The outer ring of a one-way clutch is pressed into a steel bore, 14 N6, by one end face, which is the datum; 13.5 mm is free along the axis. Inside, ten evenly spaced rollers, 1.5 x 8.8 mm and centred 6.15 mm from the datum, run on a 10 mm shaft. They must jam when the shaft turns clockwise, seen from that face, with friction as low as 0.08, and each then pushes outward with 1.7 kN. From the jamming point a roller travels 0.30 mm onward and 0.35 mm back. A plastic cage, 12.6 mm across, fills 0.8 to 11.5 mm and needs 0.3 mm of float. Its ten keys, 9 mm long, reach 13.1 mm across, are 0.36 mm wide there and 0.46 mm at 12.8 mm, and sit 19.5° anticlockwise of the rollers. The ring must shut everything in for good and show its locking direction. We need 500,000 a year.

Ten ramps in a thin ring, half a million times a year, call for a drawn cup ironed on a profiled punch, so ramps and keyways run straight along the axis. 16MnCr5 takes a hard case for the rollers over a core that backs it.

Each ramp is an arc of 6.5 mm radius about a point beside the axis. It keeps the wedge at 7° over the travel, and tan 3.5° = 0.061 is below 0.08. The wall over a working roller is 0.5 mm. Keyways 0.25 mm deep hold the cage in time.

The pierced bottom leaves a 0.65 mm lip, which takes the pressing force and carries the arrow. The cage cannot go through a furnace, so the mouth stays soft and is rolled in after filling. From 11 mm on it is 0.35 mm thick, and an inner radius of 0.5 mm keeps the stretch to 26 %. Both lips clear the shaft by 0.3 mm.

The part in FreeCAD (millimetres):

```python
"""Cup.

The datum face lies at z = 0 and is seen from -Z, so the brief's clockwise runs from +X to +Y.
The arrow shows how the ring itself turns on the shaft to lock: anticlockwise, seen from that face.
"""

from math import acos, cos, degrees, radians, sin, sqrt, tan
import FreeCAD as App
import Part
from FreeCAD import Vector

SHAFT_D = 10  # under the rollers at work: hardened shaft 10 h5
CUP_D = 14  # press fit in a steel housing 14 N6
WIDTH = 12
COUNT = 10
PHASE = 11
ROLLER_D = 1.5
WEDGE = 7  # between ramp and shaft: tan 3.5 = 0.06 is under the friction of 0.08, so it locks
LIP_D = 10.6
THICK_LIP, THICK_CORNER = 0.65, 0.9
ARROW_R, ARROW_L, ARROW_W, ARROW_HEAD, ARROW_DEPTH = 5.7, 1.6, 0.15, 0.35, 0.05
THIN_LIP, THIN_CORNER = 0.35, 0.85  # left soft, and rolled in after filling
BAND_Z = 11  # the wall is as thin as that lip from here on
LAND_R, FLOOR_FILLET = 6.4, 0.4  # the bore between the ramps, and its corner
RAMP_BACK, RAMP_FILLET = 0.9, 0.3  # the steep flank behind each roller
KEYWAY_FILLET = 0.1  # each land has a keyway for a bar of the cage, as deep as the band
LEAD = 30  # ramps and keyways run out at this angle above the corner, and lead the roller set in from the band
KEY_PLAY = 0.05  # at each flank: the ten keys time the cage and centre both its ends
MOUTH_X, MOUTH_Y, MOUTH_W, FLARE = 5.7, -0.2, 2.83, 37  # the cage's pockets flare outward, and leave its keys between them

AXIS = Vector(0, 0, 1)


def polar(length, angle):
    return Vector(length * cos(radians(angle)), length * sin(radians(angle)), 0)


PITCH_R = (SHAFT_D + ROLLER_D) / 2
RAMP_R = PITCH_R + ROLLER_D / 2
RAMP_CENTRE = Vector(PITCH_R, 0, 0) - polar(PITCH_R, WEDGE)
BAND_R = CUP_D / 2 - THIN_LIP


def arc(start, end, centre):
    """The short arc from start to end."""
    radius = (start - centre).Length
    middle = centre + ((start + end) * 0.5 - centre).normalize() * radius
    return Part.Arc(start, middle, end).toShape()


def corner(point, angle, room, fillet, radius, centre=Vector(0, 0, 0)):
    """The fillet where a flank through point meets a circle: its end on each, and its centre.

    The room is to the left of the flank (1) or to the right (-1).
    The fillet is negative at a corner that juts into the room.
    """
    along, shift = polar(1, angle), polar(room * fillet, angle + 90)
    start = point + shift - centre
    back = start.dot(along)
    from_centre = start + along * (sqrt(back**2 - start.dot(start) + (radius - fillet) ** 2) - back)
    middle = centre + from_centre
    on_circle = centre + from_centre * (radius / from_centre.Length)
    return middle - shift, on_circle, middle


def ramp_ring():
    """The cup's bore: a ramp for each roller, and between them lands with a keyway."""
    origin = Vector(0, 0, 0)
    step = 360 / COUNT

    # the keyways' flanks, on both sides of a pocket
    back = Vector(MOUTH_X, MOUTH_Y - MOUTH_W / 2, 0) + polar(KEY_PLAY, 90 - FLARE)
    front = Vector(MOUTH_X, MOUTH_Y + MOUTH_W / 2, 0) + polar(KEY_PLAY, FLARE - 90)
    back_top = corner(back, -FLARE, -1, KEYWAY_FILLET, BAND_R)
    back_foot = corner(back, -FLARE, -1, -KEYWAY_FILLET, LAND_R)
    front_foot = corner(front, FLARE, 1, -KEYWAY_FILLET, LAND_R)
    front_top = corner(front, FLARE, 1, KEYWAY_FILLET, BAND_R)

    # the ramp, cut off by the flank, at 45 degrees
    flank = Vector(RAMP_R, -RAMP_BACK, 0)
    ramp_foot = corner(flank, 45, 1, -RAMP_FILLET, LAND_R)
    ramp_top = corner(flank, 45, 1, RAMP_FILLET, RAMP_R, RAMP_CENTRE)

    # the ramp's shallow end, where its circle meets that of the land
    offset = RAMP_CENTRE.Length
    land_reach, ramp_reach = LAND_R + RAMP_FILLET, RAMP_R + RAMP_FILLET
    end_angle = WEDGE / 2 - 90 + degrees(
        acos((offset**2 + land_reach**2 - ramp_reach**2) / (2 * offset * land_reach))
    )
    end_centre = polar(land_reach, end_angle)
    end_land = polar(LAND_R, end_angle)
    end_ramp = RAMP_CENTRE + (end_centre - RAMP_CENTRE) * (RAMP_R / ramp_reach)

    next_top = App.Rotation(AXIS, step).multVec(back_top[1])
    edges = [
        arc(back_top[1], back_top[0], back_top[2]),
        Part.makeLine(back_top[0], back_foot[0]),
        arc(back_foot[0], back_foot[1], back_foot[2]),
        arc(back_foot[1], ramp_foot[1], origin),
        arc(ramp_foot[1], ramp_foot[0], ramp_foot[2]),
        Part.makeLine(ramp_foot[0], ramp_top[0]),
        arc(ramp_top[0], ramp_top[1], ramp_top[2]),
        arc(ramp_top[1], end_ramp, RAMP_CENTRE),
        arc(end_ramp, end_land, end_centre),
        arc(end_land, front_foot[1], origin),
        arc(front_foot[1], front_foot[0], front_foot[2]),
        Part.makeLine(front_foot[0], front_top[0]),
        arc(front_top[0], front_top[1], front_top[2]),
        arc(front_top[1], next_top, origin),
    ]
    return Part.Face(
        Part.Wire([edge.rotated(origin, AXIS, i * step) for i in range(COUNT) for edge in edges])
    )


def turned(wire):
    """The solid of a closed outline in the XZ plane, turned about the cup's axis."""
    return Part.Face(wire).revolve(Vector(0, 0, 0), AXIS, 360)


def cup_room(top):
    """The room in the cup, from the thick lip up to top."""
    run = (BAND_R - LAND_R) / tan(radians(LEAD))
    foot = THICK_LIP + FLOOR_FILLET
    thin_fillet = THIN_CORNER - THIN_LIP
    ramps = ramp_ring().translated(Vector(0, 0, foot)).extrude(Vector(0, 0, BAND_Z - foot))
    run_out = turned(
        Part.makePolygon(
            [
                Vector(LAND_R, 0, foot),
                Vector(BAND_R, 0, foot),
                Vector(BAND_R, 0, foot + run),
                Vector(LAND_R, 0, foot),
            ]
        )
    )
    floor_end = Vector(LAND_R - FLOOR_FILLET, 0, THICK_LIP)
    land_start = Vector(LAND_R, 0, foot)
    band_end = Vector(BAND_R, 0, top - thin_fillet)
    top_start = Vector(BAND_R - thin_fillet, 0, top)
    plain = turned(  # the corner, the lead-in and the band
        Part.Wire(
            [
                arc(floor_end, land_start, Vector(LAND_R - FLOOR_FILLET, 0, foot)),
                Part.makeLine(land_start, Vector(LAND_R, 0, BAND_Z - run)),
                Part.makeLine(Vector(LAND_R, 0, BAND_Z - run), Vector(BAND_R, 0, BAND_Z)),
                Part.makeLine(Vector(BAND_R, 0, BAND_Z), band_end),
                arc(band_end, top_start, Vector(BAND_R - thin_fillet, 0, top - thin_fillet)),
                Part.makeLine(top_start, Vector(0, 0, top)),
                Part.makeLine(Vector(0, 0, top), Vector(0, 0, THICK_LIP)),
                Part.makeLine(Vector(0, 0, THICK_LIP), floor_end),
            ]
        )
    )
    return ramps.cut(run_out).removeSplitter().fuse(plain).removeSplitter()


def cup_outside(top):
    """The cup's outside with its arrow, up to top."""
    shaft = Part.makeBox(ARROW_L, ARROW_W, ARROW_DEPTH, Vector(-ARROW_L / 2, -ARROW_W / 2, 0))
    tip = Vector(ARROW_L / 2, 0, 0)
    head = Part.Face(
        Part.makePolygon([tip + polar(ARROW_HEAD, angle) for angle in (0, 120, 240, 0)])
    ).extrude(Vector(0, 0, ARROW_DEPTH))
    arrow = shaft.fuse(head).removeSplitter()
    arrow.Placement = App.Placement(
        polar(ARROW_R, -90 - PHASE), App.Rotation(AXIS, -180 - PHASE)
    )
    body = Part.makeCylinder(CUP_D / 2, top)
    lowest = min(body.Edges, key=lambda edge: edge.CenterOfMass.z)
    return body.makeFillet(THICK_CORNER, [lowest]).cut(arrow)


outside, room = cup_outside(WIDTH), cup_room(WIDTH - THIN_LIP)
highest = max(outside.Edges, key=lambda edge: edge.CenterOfMass.z)
cup = (
    outside.makeFillet(THIN_CORNER, [highest])
    .cut(room)
    .cut(Part.makeCylinder(LIP_D / 2, WIDTH))
    .removeSplitter()
)

result = cup
Part.show(result)
```
